Front plate for the gear movement of a dial indicator. It carries the front bearings and screws into the case.

Datum is the centre arbor, with y up. Three ruby bearings, 2.5 mm outside and 1.2 mm long, are pressed in at (0, 0), (-3.335, 10.43) and (-3.745, -10.29). Three pillars with 3.03 mm ends are pressed in at (-14, 0), (12, 7) and (12, -7).

The plate lies in a 44 mm bore on the case's web, held by three M1.6 screws at radius 20, at 60, 180 and 300 degrees. Their heads are 1.3 mm tall, and the dial's back is 2.7 mm in front of the web. The second bearing's pinion meshes with a rack that slides in the case, and the fitter must be able to set that mesh. Gear forces stay under 1 N. 2,000 a year, with little money for tooling.

With gear forces this small, positions matter more than strength. The plate is a 1.2 mm disc of C260 brass. That equals the length of the rubies, so they sit flush, and it leaves 0.2 mm between screw heads and dial; a 1.5 mm sheet would make them touch.

A blanking die would not pay at 2,000 a year, so the outline is laser cut. A laser can't hold a press fit. The bearing and pillar holes are therefore cut small and reamed in one jig, which also sets the gear centres: 2.49 mm for the rubies and 3.00 mm for the pillars.

To set the rack's mesh the whole plate moves. It is 43.6 mm across, 0.2 mm clear of the bore all round, and its screw holes are 2.0 mm for the M1.6 screws, which gives the same 0.2 mm. The fitter slides it until the pinion runs freely, then tightens.

CAD program (CadQuery, mm):

```python
"""Main plate."""

from math import cos, radians, sin, sqrt
import cadquery as cq

CASE_BORE = 44
PLATE_SCREW_R = 20
SMALL_SCREW = 1.6
MODULE = 0.3
RACK_TEETH, WHEEL_TEETH, CENTRE_TEETH = 10, 66, 7  # one pointer turn in 0.9996 mm
RACK_LINE = 1.7
SHIFT = 0.45
PLATE_T = 1.2
JEWEL_D = 2.5
JEWEL_SEAT = JEWEL_D - 0.01  # a jewelling reamer's size
PILLAR_SEAT = 3
PILLAR_X = 12
PILLAR_Y = 7
THIRD_PILLAR_X = -14
COUNTER_ANGLE = 250
CENTRES = MODULE * (WHEEL_TEETH + CENTRE_TEETH) / 2
DRIVE_X = -RACK_LINE - MODULE * (RACK_TEETH / 2 + SHIFT)
DRIVE_AT = (DRIVE_X, sqrt(CENTRES**2 - DRIVE_X**2))
COUNTER_AT = (CENTRES * cos(radians(COUNTER_ANGLE)), CENTRES * sin(radians(COUNTER_ANGLE)))
PILLARS_AT = [(THIRD_PILLAR_X, 0), (PILLAR_X, PILLAR_Y), (PILLAR_X, -PILLAR_Y)]

plate = (
    cq.Workplane("XY")
    .circle(CASE_BORE / 2 - 0.2)
    .extrude(PLATE_T)
    .faces(">Z")
    .workplane()
    .pushPoints([(0, 0), DRIVE_AT, COUNTER_AT])
    .hole(JEWEL_SEAT)
    .faces(">Z")
    .workplane()
    .pushPoints(PILLARS_AT)
    .hole(PILLAR_SEAT)
    .faces(">Z")
    .workplane()
    .polarArray(PLATE_SCREW_R, 60, 360, 3)
    .hole(SMALL_SCREW + 0.4)  # room to set the pinion's depth in the rack
)

result = plate
```
